- This part is the inlet and outer wall of a turbomolecular pump. The pump, up to 7 kg, hangs from it under a vacuum chamber.
- Chamber side: ISO-K 100 flange (ISO 1609), held by claws, baked at up to 120 °C. All distances below run down from this inlet face.
- Stator pile: Ø122.8 outside, Ø116.2 inside, top at 25.5 mm with its outer edge bevelled 1.1 × 1.6 mm. The casing must press it down.
- Rotor: Ø115, top blades from 23.8 to 26 mm, 0.6 mm tip gap; 27,000 rpm, inertia 8.2 × 10⁻⁴ kg m². A crash must stay inside.
- Pump body: Ø122.9 spigot from 99.5 to 105 mm, whose O-ring stands out to Ø124; then a Ø148 face with six M4 threads on Ø140, every 60° from 15°.
- It comes off on site so that the blades can be washed.
- Room: a 200 mm circle. Quantity: 1,000 a year.

Turning the casing from thick 6061-T6 tube gives inlet, wall and foot in one piece, without welds or casting pores. The stators' bore, its shoulder and the foot are cut in one chucking, so the pile is pressed squarely.

- The foot stops 0.4 mm above the body, so the screws load the pile and not the flange.
- The shoulder's corner follows the pile's bevel. The outside tapers there, and 2.75 mm of wall remains, measured radially; a square corner would leave 1.75 mm.
- Round the pile the wall is 4 mm. Air pressure stresses it to only 0.1 × 123 / (2 × 4) = 1.5 MPa. The rotor's ½ × 8.2 × 10⁻⁴ × 2,827² = 3.3 kJ is the hard case, and containment is still to be tested.
- The Ø123 bore opens to Ø124.5 at its mouth, wider than the O-ring, and so leads the ring in.
- A groove behind the inlet flange takes the claws.
- Two M4 jacking holes lift the casing off its seal.

The part in build123d (millimetres):

```python
"""Casing. Its foot is at z = 0 and its inlet face on top, at z = 104.6.

HEIGHT, PILE_Z, STAGE_Z and CASING_Z are heights above the pump's underside.
"""

from itertools import accumulate
from math import cos, radians, sin
from build123d import *

EDGE = 0.5                                  # chamfers
SEAL_LEAD, SEAL_LEAD_L = 0.75, 1.8          # the cone that leads a spigot's O-ring into its bore
CLEAR = {4: 4.5}
CONE_H = 62
BODY_R = 74
BODY_H = 43
SPIGOT_H = 5.5
HEIGHT, CASING_R, BOLT_FLANGE_H = 210, 65.5, 10
INLET_R, INLET_BORE_R, INLET_H = 65, 51, 12
RIM_GROOVE_W, RIM_GROOVE_DROP = 3, 4.5
CLAW_R, CLAW_W, CLAW_DEPTH = 60, 5, 2       # round-cornered groove for the claws
NECK_R, NECK_DROP, SHOULDER_DROP = 56.5, 15, 29
BOLT_R, BOLT_ANGLES, JACK_ANGLES, JACK_M = 70, range(15, 360, 60), (-15, 165), 4
CLAMP_GAP = 0.4                             # under the flange, so that the screws load the stator pile
ROWS = {"Lower": (1.1, 17, 47, 84), "Middle": (1.5, 22, 38, 72), "Upper": (2.2, 35, 24, 60)}
STAGES = ["Lower"] * 14 + ["Middle"] * 3 + ["Upper"] * 2  # a stator and the rotor row above it; one more row runs beneath
ROW_GAP = 0.7
SHROUD_R = 58.1
PILE_R = 61.5
NEST_H = 1.2
TOP_LIP, TOP_BEVEL = 1.2, (1, 1.6)          # the top ring is faced to suit the measured pile
PILE_Z = CONE_H + BODY_H + SPIGOT_H + NEST_H
STAGE_Z = list(accumulate((2 * (ROWS[kind][0] + ROW_GAP) for kind in STAGES), initial=PILE_Z))
CASING_Z = CONE_H + BODY_H + CLAMP_GAP
CASING_H = HEIGHT - CASING_Z


def polar(r, angle, z=0):
    return r * cos(radians(angle)), r * sin(radians(angle)), z


def turned(profile):
    with BuildPart() as solid:
        with BuildSketch(Plane.XZ):
            with BuildLine():
                Polyline(profile, close=True)
            make_face()
        revolve(axis=Axis.Z)
    return solid.part


def round_groove(root_r, z, width):
    with BuildPart() as groove:
        with BuildSketch(Plane.XZ), Locations((root_r + 2 * width, z)):
            SlotOverall(4 * width, width)
        revolve(axis=Axis.Z)
    return groove.part


TOP_RING_H = ROWS["Upper"][0] + TOP_LIP
SHOULDER_Z = STAGE_Z[-2] + TOP_RING_H - CASING_Z
CASING_OUTSIDE = [(INLET_R - EDGE, CASING_H), (INLET_R, CASING_H - EDGE), (INLET_R, CASING_H - INLET_H + EDGE),
                  (INLET_R - EDGE, CASING_H - INLET_H), (NECK_R, CASING_H - INLET_H),
                  (NECK_R, CASING_H - NECK_DROP), (CASING_R, CASING_H - SHOULDER_DROP),
                  (CASING_R, BOLT_FLANGE_H), (BODY_R - EDGE, BOLT_FLANGE_H), (BODY_R, BOLT_FLANGE_H - EDGE)]
CASING_FOOT = [(BODY_R - EDGE / 2, 0), (BODY_R, EDGE / 2)]
CASING_INSIDE = [(PILE_R + SEAL_LEAD, 0), (PILE_R, SEAL_LEAD_L), (PILE_R, SHOULDER_Z - TOP_BEVEL[1]),
                 (PILE_R - TOP_BEVEL[0], SHOULDER_Z), (SHROUD_R, SHOULDER_Z), (SHROUD_R, STAGE_Z[-1] - CASING_Z),
                 (INLET_BORE_R, CASING_H - NECK_DROP), (INLET_BORE_R, CASING_H - EDGE / 2), (INLET_BORE_R + EDGE / 2, CASING_H)]
RIM_GROOVE = (INLET_R - RIM_GROOVE_W / 2, CASING_H - RIM_GROOVE_DROP, RIM_GROOVE_W)

with BuildPart() as casing:
    add(turned([*CASING_OUTSIDE, *CASING_FOOT[::-1], *CASING_INSIDE]))
    add(round_groove(*RIM_GROOVE), mode=Mode.SUBTRACT)
    with BuildSketch(Plane.XZ), Locations((CLAW_R, CASING_H - INLET_H)):
        SlotOverall(CLAW_W, 2 * CLAW_DEPTH)
    revolve(axis=Axis.Z, mode=Mode.SUBTRACT)
    with Locations([polar(BOLT_R, angle, BOLT_FLANGE_H) for angle in BOLT_ANGLES]):
        Hole(CLEAR[4] / 2, BOLT_FLANGE_H)
    with Locations([polar(BOLT_R, angle, BOLT_FLANGE_H) for angle in JACK_ANGLES]):
        Hole(JACK_M / 2, BOLT_FLANGE_H)

result = casing.part
```
